Two sheet-metal decks of a school football robot are held apart by six of these.

- Distance between the decks' facing surfaces: 45 mm.
- Each deck is 1 mm thick and is held by an M3 x 6 screw through a 3.4 mm hole, on the same axis at both ends.
- A folded edge in the lower deck starts 5 mm from the axis of four of them. Stay inside that radius.
- Worst load: a pupil lifts the laden robot by its upper deck near one pillar, which then takes up to 15 N in tension.
- Pupils undo and refit the screws many times, with hand tools.
- 6,000 a year.

The part is a spacer with a thread at each end, so bar stock does nearly all the work. I use 5 mm hexagon in 6061-T6, sawn, faced to 45 mm and tapped. The flats let a small spanner hold the pillar while its screw is turned.

Across its corners the hexagon measures 5.8 mm, well inside the 5 mm radius allowed. Beside the M3 thread 1 mm of wall remains at the flats. The 15 N lift spreads over about 14.6 mm² there, roughly 1 N/mm², so the lift does not set the size.

Each thread is 7 mm deep. The screw enters 5 mm after passing the deck, so it clamps before it bottoms. A small countersink starts the screw, and 0.5 mm chamfers take the sharp corners off both ends.

The model, in CadQuery:

```python
"""Pillar."""

import cadquery as cq

PILLAR_L, PILLAR_AF, PILLAR_THREAD, PILLAR_CHAMFER = 45, 5, 7, 0.5


def hexagon(flats, length, edge):
    """A length of hexagon bar whose corners are turned off at both ends."""
    turned = (
        cq.Workplane("XY")
        .circle(flats / 2 + edge - 0.05)
        .extrude(length)
        .edges("%CIRCLE")
        .chamfer(edge)
    )
    bar = (
        cq.Workplane("XY")
        .polygon(6, flats, circumscribed=True)
        .extrude(length)
        .rotate((0, 0, 0), (0, 0, 1), 30)
    )
    return bar.intersect(turned)


bar = hexagon(PILLAR_AF, PILLAR_L, PILLAR_CHAMFER)
pillar = (
    bar.faces(">Z")
    .workplane()
    .cskHole(3, 3.4, 90, depth=PILLAR_THREAD)  # M3
    .faces("<Z")
    .workplane()
    .cskHole(3, 3.4, 90, depth=PILLAR_THREAD)
)

result = pillar
```
